Above a robot's 11.5 kg battery, one part must steady the battery and carry the switchgear. Datum: centre of the battery's top; x fore and aft, y across.

- Battery 180 x 280 mm, raised from below. Foam pads, 6 mm thick, must be squeezed to 4 on its top and on both y flanks.
- Poles with 22 mm boots at (-20, 102) and (60, 102); plug at (20, 102).
- Four supports, tops 4 mm up, with M5 threads at (±73, ±151). They fill the corners beyond x = ±64.
- Welded frame round it: inner faces at x = ±92, y = ±160.
- Units on M3 screws: x = -60, 21 and 60 at y = -7 and 75; x = -20 at y = -11 and 79. Circuit board on M3 at x = ±60, y = -107 and -37.
- Loads: 340 N up, 113 N sideways. Live terminals nearby.
- 150 a year.

One folded sheet can hold the battery below and the switchgear above. I take 3 mm 5052, laser-cut, with four bends. Powder coating keeps corrosion off, but it chips and is thin on cut edges, so it doesn't count as insulation near the live terminals. The boots and the gap round them do that, and each pole must wear its boot.

Two skirts go down beside the battery, their inner faces at ±144, which leaves the pads their 4 mm. They are 118 mm wide, to pass between the supports. A sideways 113 N at the pad gives 2.1 N m, or 11.5 MPa at the bend. Two lips, 28 mm high, stiffen the sheet along the battery's 280 mm.

Four ears rest on the supports. A welded frame is never exact, so the tray stays 2 mm clear of it all round, and the M5 screws have 6.6 mm holes.

The units screw into M3 threads in the sheet, six turns deep. The board stands on pressed-in standoffs in 4.2 mm holes. Three 28 mm holes pass the poles and the plug, with 3 mm round each boot.

The part in CadQuery (millimetres):

```python
"""Power tray. z = 0 is the sheet's top face, 7.04 above the battery's top; z points up, and x and y are the brief's."""

import cadquery as cq


def pair(half, middle=0):
    return middle - half, middle + half


CLEAR = {2.5: 2.9, 3: 3.4, 4: 4.5, 5: 5.5, 6: 6.6, 8: 9}  # ISO 273
SHEET, SHEET_R = 3.04, 4
CLINCH_STANDOFF = (4.2, 12)
PLATE = 7.94
TUB_Y = 171
FRAME_Y = TUB_Y - SHEET - PLATE
BULKHEAD_X = 92  # inner face
EAR = 6
BATTERY = (180, 280, 160)
BATTERY_POLES = [(-20, 102), (60, 102)]
BATTERY_PLUG = (20, 102)  # the data plug of its management board
PAD = (116, 20, 6)
PAD_FITTED = 4
TRAY_PLAY, TRAY_LIP, TRAY_SKIRT, TRAY_EAR = 2, 28, 32, 20  # it hangs clear of the frame all round, by four ears on ledges
TRAY_X, TRAY_Y = BULKHEAD_X - TRAY_PLAY, BATTERY[1] / 2 + PAD_FITTED + SHEET
LEDGE_TAP = (-19, -9)
TRAY_HOLES = [(x, y) for x in pair(BULKHEAD_X + LEDGE_TAP[0]) for y in pair(FRAME_Y + LEDGE_TAP[1])]
TRAY_UNITS = {  # the unit's length, and its middle on the tray
    "Safety relay": (70, (-60, 34)),
    "Distribution block": (78, (-20, 34)),
    "Contactor": (70, (21, 34)),
    "Main fuse": (70, (60, 34)),
}
TRAY_UNIT_TAPS = [(x, v) for long, (x, y) in TRAY_UNITS.values() for v in pair(long / 2 + EAR, y)]
POWER_BOARD, POWER_BOARD_Y, BOARD_EDGE = (130, 80), -72, 5
POWER_BOARD_HOLES = [(x, y) for x in pair(POWER_BOARD[0] / 2 - BOARD_EDGE) for y in pair(POWER_BOARD[1] / 2 - BOARD_EDGE)]
TRAY_STANDOFFS = [(x, y + POWER_BOARD_Y) for x, y in POWER_BOARD_HOLES]

bend = SHEET + SHEET_R

# floor with the two upturned lips
lips = (
    cq.Workplane("XZ")
    .polyline([
        (-TRAY_X, TRAY_LIP), (-TRAY_X, -SHEET), (TRAY_X, -SHEET), (TRAY_X, TRAY_LIP),
        (TRAY_X - SHEET, TRAY_LIP), (TRAY_X - SHEET, 0), (-TRAY_X + SHEET, 0), (-TRAY_X + SHEET, TRAY_LIP),
    ])
    .close()
    .extrude(TRAY_Y - bend, both=True)
    .edges("|Y").edges(">>Z[1]").fillet(SHEET_R)
    .edges("|Y").edges("<Z").fillet(bend)
)

# skirts folded down at both ends
skirts = (
    cq.Workplane("YZ")
    .polyline([
        (TRAY_Y, -TRAY_SKIRT), (TRAY_Y, 0), (-TRAY_Y, 0), (-TRAY_Y, -TRAY_SKIRT),
        (-TRAY_Y + SHEET, -TRAY_SKIRT), (-TRAY_Y + SHEET, -SHEET), (TRAY_Y - SHEET, -SHEET), (TRAY_Y - SHEET, -TRAY_SKIRT),
    ])
    .close()
    .extrude(PAD[0] / 2 + 1, both=True)
    .edges("|X").edges(">>Z[1]").fillet(SHEET_R)
    .edges("|X").edges(">Z").fillet(bend)
)

# ears, joined to the folded sheet and drilled
tray = (
    cq.Workplane("XY")
    .pushPoints([(x, 0) for x in pair(TRAY_X - bend - TRAY_EAR / 2)])
    .rect(TRAY_EAR, 2 * (FRAME_Y - TRAY_PLAY))
    .extrude(-SHEET)
    .edges("|Z").fillet(3)
    .union(lips)
    .union(skirts)
    .pushPoints(TRAY_HOLES).hole(CLEAR[6], SHEET)  # oversize, for the welded frame
    .pushPoints(TRAY_UNIT_TAPS).hole(3, SHEET)
    .pushPoints(TRAY_STANDOFFS).hole(CLINCH_STANDOFF[0], SHEET)
    .pushPoints([*BATTERY_POLES, BATTERY_PLUG]).hole(28, SHEET)
)

result = tray
```
